- Purpose: hold electric lines side by side, flat against an aluminium base plate, at three places along their way: six lines at the first, four at the others.
- Datum: an M4 tapped hole in the plate at each place. The lines run level past it.
- Line centres above the hole: 6.5 and 11.5 mm (leads of 3 mm), 18 mm (a cable of 6.4 mm).
- Line centres below the hole: 6.5, 11.5 and 16.5 mm (leads of 3 mm); the last two only at the first place.
- The plate ends 26 mm below the hole.
- The lines are laid and connected before they are clamped.
- At one of the three places a hose clip lies on top, under the same screw.
- Load: the lines' own weight and the tug of a hand. Jackets must not be cut or crushed.
- Indoors, 5 to 40 °C.
- 120 a year, with no money for tooling.

Up to six lines of two sizes have to be held by one screw, so the clamp is a comb: a bar of 48 x 10 x 9 mm with a groove for each line, open towards the plate. It drops over lines that are already laid, and no line has to be threaded through a hole.

Each groove is as wide as its line and 0.2 mm shallower. The plate closes it, so every line is pinched by the same 0.2 mm whatever its size. A flat bar would press on the 6.4 mm cable and leave the 3 mm leads loose.

The 4.5 mm screw hole is in the middle, with three grooves on each side and 2.75 mm of material to the nearest groove. The height of 9 mm leaves 2.8 mm above the cable. The top is flat, so the hose clip can sit on it.

Acetal is smooth against the jackets and needs no finish. Milling the grooves from the side needs no mould, and the cutter leaves their round tops.

The model, in build123d:

```python
"""Cable clamp. The origin is the middle of the screw's hole at the plate's face; x points up the plate, and z away from it."""

from build123d import *

CLEARANCE = {3: 3.4, 4: 4.5, 5: 5.5, 6: 6.6, 8: 9, 10: 11}
LEAD = 3
HEAD_CABLE = 6.4
CLAMP_WIDTH, CLAMP_HEIGHT, CLAMP_PINCH = 10, 9, 0.2
CABLE_LANES = {"head cable": (18, HEAD_CABLE), "traverse home": (11.5, LEAD), "traverse stop": (6.5, LEAD), "balance": (-6.5, LEAD), "swing out": (-11.5, LEAD), "swing back": (-16.5, LEAD)}
CABLE_CLAMP = 48
length = CABLE_CLAMP
lanes = CABLE_LANES

with BuildPart() as clamp:
    with BuildSketch(Plane.XZ):
        Rectangle(length, CLAMP_HEIGHT, align=(Align.CENTER, Align.MIN))
        for x, d in lanes.values():
            with Locations((x, 0)):
                SlotOverall(2 * (d - CLAMP_PINCH), d, rotation=90, mode=Mode.SUBTRACT)
    extrude(amount=CLAMP_WIDTH / 2, both=True)
    Hole(CLEARANCE[4] / 2)

result = clamp.part
```
